A toy quadcopter is switched on by pressing a key that lies flush in its top shell and, with the gap around it, should read as a power sign. Measured from the shell's outer face at the key's centre, the shell is 1.05 mm thick and has a round opening of 6.1 mm with a notch 2.3 mm wide that reaches 3.85 mm forward; the top of the switch's button, 3.5 mm across, lies 4.9 mm down and needs 1.6 N over a travel of 0.25 mm. The key must not turn or fall out, and 200,000 are needed a year.

The key drops into the shell from inside and is then trapped between shell and switch, so it needs no fastener. It is injection moulded in ABS.

Its face is 5.6 mm across, which leaves an even gap of 0.25 mm: the ring of the power sign. A groove 0.6 mm wide and 0.25 mm deep makes the bar. A tongue 1.8 mm wide lies in the notch and stops the key from turning.

Behind the shell a flange of 8.6 mm covers the opening, notch included, so the key cannot come out. The flange starts 1.3 mm below the face, 0.25 mm clear of the shell's inside, so the key floats freely. A 2.4 mm stem reaches down 4.9 mm to the button.

The model, in CadQuery:

```python
"""Power key. Its face lies on z = 0."""

import math
import cadquery as cq

WALL = 1.1
RIB_DRAFT = 0.8
SKIN = 1.05
KEY_Z = 50.0
KEY_D = 5.6
KEY_TONGUE_W = 1.8
KEY_H, KEY_FLANGE_D = SKIN + 0.25, 8.6
BOARD_Z = 40.0
BOARD_T = 0.8
SWITCH_H = 4.3


def tan(degrees):
    return math.tan(math.radians(degrees))


def boss(x, y, d, root_z, tip_z, draft=RIB_DRAFT):
    """A round boss, or the pin that cores a hole: d across at its tip."""
    high = abs(tip_z - root_z)
    return cq.Workplane(
        obj=cq.Solid.makeCone(
            d / 2 + high * tan(draft),
            d / 2,
            high,
            cq.Vector(x, y, root_z),
            cq.Vector(0, 0, tip_z - root_z),
        )
    )


flange, stem = -KEY_H, BOARD_Z + BOARD_T + SWITCH_H - KEY_Z
tongue = KEY_D / 2 + 0.8

# The power key: a round with a tongue toward the nose.
key = (
    cq.Workplane("XY", origin=(0, 0, flange))
    .circle(KEY_D / 2)
    .extrude(KEY_H)
    .moveTo(0, tongue / 2)
    .rect(KEY_TONGUE_W, tongue)
    .extrude(KEY_H)
    .union(boss(0, 0, KEY_FLANGE_D, flange, flange - WALL))
    .union(boss(0, 0, 2.4, flange - WALL / 2, stem))
)

slot = cq.Workplane("XY").center(0, 1.5).slot2D(3.4, 0.6, 90).extrude(-0.25)

result = key.cut(slot)
```
